- The body-side half of a toy robot's left forearm; it closes the elbow and the wrist.
- Datum: elbow axis on the joint plane between the halves. x toward the body, y back, z up the arm.
- Outer half: a pivot, 3.55 mm at its tip, reaches x 2.2 and is bored for a 1.7 mm screw. A dowel 1.2 across and 1.2 long stands at y 3.2, z −3.5.
- Screw 1.7 × 6, head 3.2 across and 1.4 high; it needs about 5 mm in the pivot.
- Upper arm's eye: 6.4 across, its face at x 1.6, pushed this way with about 12 N. Shank 3.4 wide, bending from −7° to 92° forward.
- Hand's peg from z −8 upward: 4 × 1.6, head 5.6 × 1.3, nose 2.1 × 0.6, with a 2 × 1 rubber ring round the nose, squeezed by 0.24. A gate's mark stands up to 0.5 proud on the nose's end.
- The hand may be pulled with 90 N.
- Yearly need: 200,000.

This half is the hard reference for the elbow. Its cheek lies at x 1.6, exactly where the eye's face should run, and the eye rubs on it.

The pivot's socket goes 0.6 mm deeper, 3.63 mm across for a close fit. Between its floor and the screw's seat at x 3.1 stays 0.9 mm of ABS, which the screw clamps against the pivot's end. From that seat a 6 mm screw reaches 2.9 mm past the joint plane, which makes 5.1 mm of thread in the pivot. The head sinks into a 3.5 mm well.

A 1.28 mm hole takes the dowel. The wrist seat has half of the ledge that holds the peg, and half of the ring's room.

ABS moulds all this in one pull: recesses from the joint side, the screw well from outside.

The model, in CadQuery:

```python
"""Left inner forearm, about the elbow.

It is drawn with x toward the body and mirrored at the end: the finished piece lies at negative x, and its x points away from the body.
"""

import cadquery as cq

FOREARM = 8
PLAY = 0.1
FIT = 0.04
SMALL_CLEAR = 2
SMALL_WELL = 3.5
SQUEEZE = 0.24
WRIST_RING = (2, 1)
EYE_D, EYE_T, ELBOW_PIN, ELBOW_SOCKET, SHANK_W, ELBOW_SCREW_X = 6.4, 3.2, 3.6, 0.6, 3.4, 3.1
FOREARM_SIDE = [(4.1, -FOREARM), (4.7, -1.5), (4.4, 4.6)]  # radius, z from the elbow
PAD_Y, PAD_Z = 4.8, -4.3  # round pads on the forearm
DOWEL, DOWEL_D = (3.2, -3.5), 1.2
PEG_D, PEG_L, PEG_HEAD_D, PEG_HEAD_L = 4, 1.6, 5.6, 1.3
PEG_TOP = PEG_L + PEG_HEAD_L
NOSE_RELIEF_D = 2.2  # in the forearm, over the gate's mark on the peg's nose


def gland(ring):
    """The height to which an O-ring is squeezed."""
    return ring[1] * (1 - SQUEEZE)


def elbow_slot():
    """Deep in front, where the upper arm lies when the elbow is bent."""
    depth = 1 + EYE_T / 2
    corners = [(-7, -SHANK_W / 2 - 0.25), (0, -SHANK_W / 2 - 0.25), (2.1, 1), (2.15, 3.3), (7, 3.3), (7, 9), (-7, 9)]
    eye = cq.Workplane("YZ", origin=(-1, 0, 0)).circle(EYE_D / 2 + 0.2).extrude(depth)
    shank = cq.Workplane("YZ", origin=(-1, 0, 0)).polyline(corners).close().extrude(depth)
    return eye.union(shank)


def wrist_seat():
    """The ring on the peg's nose presses its head onto the ledge; inside the ring the roof is open to the elbow's slot."""
    neck, head, ring, roof = PEG_D / 2 + FIT, PEG_HEAD_D / 2 + PLAY, WRIST_RING[0] / 2 + 1.3 * WRIST_RING[1], PEG_TOP + gland(WRIST_RING)
    bore, top = NOSE_RELIEF_D / 2, FOREARM - EYE_D / 2 + 0.2
    return (
        cq.Workplane("YZ", origin=(0, 0, -FOREARM))
        .polyline([(0, -1), (neck, -1), (neck, PEG_L), (head, PEG_L + 0.04), (head, PEG_TOP + PLAY), (ring, PEG_TOP + 2 * PLAY),
                   (ring, roof), (bore, roof), (bore, top), (0, top)])
        .close()
        .revolve(360, (0, 0), (0, 1))
        .edges(cq.selectors.NearestToPointSelector((0, 0, PEG_L - FOREARM)))
        .fillet(0.2)
    )


def forearm_half():
    """The half on the +x side, about the elbow; the inner half takes the screw's head."""
    cheek = EYE_T / 2
    (r0, z0), middle, (r1, z1) = FOREARM_SIDE
    body = (
        cq.Workplane("YZ")
        .moveTo(r0, z0 + 0.15)
        .threePointArc(middle, (r1, z1))
        .lineTo(0, z1 + 0.2)
        .lineTo(0, z0)
        .close()
        .revolve(360, (0, 0), (0, 1))
    )

    # a round pad on front and back
    pad = (
        cq.Workplane("YZ", origin=(0, 0, PAD_Z))
        .polyline([(3, 0), (3, 2.1), (PAD_Y, 1.9), (PAD_Y, 0)])
        .close()
        .revolve(360, (0, 0), (1, 0))
        .edges(">Y")
        .fillet(0.25)
    )
    body = body.union(pad).union(pad.mirror("XZ"))
    half = body.intersect(cq.Workplane("XY").box(20, 40, 40, centered=(False, True, True)))

    bevel = (
        cq.Workplane("YZ", origin=(-1, 0, 0))
        .polyline([(-6, 1), (-1.8, 5), (-1.8, 9), (-6, 9)])
        .close()
        .extrude(8, taper=-1)
    )
    half = half.cut(bevel).cut(elbow_slot()).cut(wrist_seat())

    # the pivot bottoms here
    socket = cq.Workplane("YZ").circle((ELBOW_PIN - 0.05 + 2 * FIT) / 2).extrude(cheek + ELBOW_SOCKET)
    screw = (
        cq.Workplane("XY")
        .polyline([(0, 0), (0, SMALL_CLEAR / 2), (ELBOW_SCREW_X, SMALL_CLEAR / 2), (ELBOW_SCREW_X, SMALL_WELL / 2),
                   (6, SMALL_WELL / 2 + 0.1), (6, 0)])
        .close()
        .revolve(360, (0, 0), (1, 0))
    )
    dowel = cq.Workplane("YZ", origin=(-1, *DOWEL)).circle(DOWEL_D / 2 + FIT).extrude(1 + 1.4)
    return half.cut(socket).cut(screw).cut(dowel)


piece = forearm_half()

result = piece.mirror("YZ")
```
